A small drone's rudder turns 25° each way on a 3 mm metal post, which two of these lugs carry from the fin. With the post's axis as datum, the hollow plastic fin begins 5.4 mm ahead. It is 10 mm thick, with 1.1 mm walls. Its edge has a notch 21 mm high that reaches 17.5 mm ahead of the axis, with 3.5 mm bevelled corners and an upper edge that rises 1 mm toward the rudder, and an inner post blocks the way at 25.5 mm. The fin's left wall has a 2.4 mm hole 21 mm ahead of the axis, at mid-height of the notch. The rudder leaves a gap 20.6 mm high and 5.2 mm deep behind the axis. Air load is up to 2 N sideways, and the lug must come off for repair. At two an aircraft, 400 are used a year.

The lug has to fill the fin's notch, carry the post and let go again with one screw. ASA printing suits a small block of this shape at 400 a year, and the part is printed with its bore upright so that the hole comes out round.

The bore is reamed to 3.1 mm, for free turning on the 3 mm post. Round it the lug has a 4.2 mm radius, which leaves 2.65 mm of wall and clears the rudder's gap.

The visible block is 20 mm high and 10.6 mm wide, and fills the notch with 0.5 mm of play below, and 0.5 mm above that grows to 1.5 mm at the fin's edge. Its front corners are bevelled like the notch. A tongue 7.6 mm wide runs on between the fin's walls to 25 mm, which takes side load without relying on the screw. A 1.7 mm pilot hole crosses it for a 2.2 mm tapping screw.

CAD program (CadQuery, mm):

```python
"""Hinge lug."""

import cadquery as cq

WALL = 1.1
BOND = 0.1
FIN_HALF = 5
FIN_EDGE = 5.4  # the fin ends this far ahead of the axis
LUG_H = 20
LUG_REACH = 17
LUG_R = 4.2
LUG_CORNER = 3.5
LUG_TONGUE, LUG_SCREW = 25, 21  # ahead of the axis
POST_D = 3
PILOT = 1.7

half = FIN_HALF + 0.3
lug = (
    cq.Workplane("XY", origin=(0, 0, -LUG_H / 2))
    .moveTo(0, -LUG_R)
    .lineTo(FIN_EDGE, -half)
    .lineTo(LUG_REACH, -half)
    .lineTo(LUG_REACH, half)
    .lineTo(FIN_EDGE, half)
    .lineTo(0, LUG_R)
    .threePointArc((-LUG_R, 0), (0, -LUG_R))
    .close()
    .moveTo(0, 0)
    .circle(POST_D / 2 + 0.05)
    .extrude(LUG_H)
    .edges("|Y")
    .edges(">X")
    .chamfer(LUG_CORNER)
)
tongue = cq.Workplane("XY", origin=(FIN_EDGE, 0, 0)).box(
    LUG_TONGUE - FIN_EDGE, 2 * (FIN_HALF - WALL - BOND), LUG_H, centered=(False, True, True)
)
screw = cq.Workplane("XZ", origin=(LUG_SCREW, 0, 0)).circle(PILOT / 2).extrude(FIN_HALF, both=True)

result = lug.union(tongue).cut(screw)
```
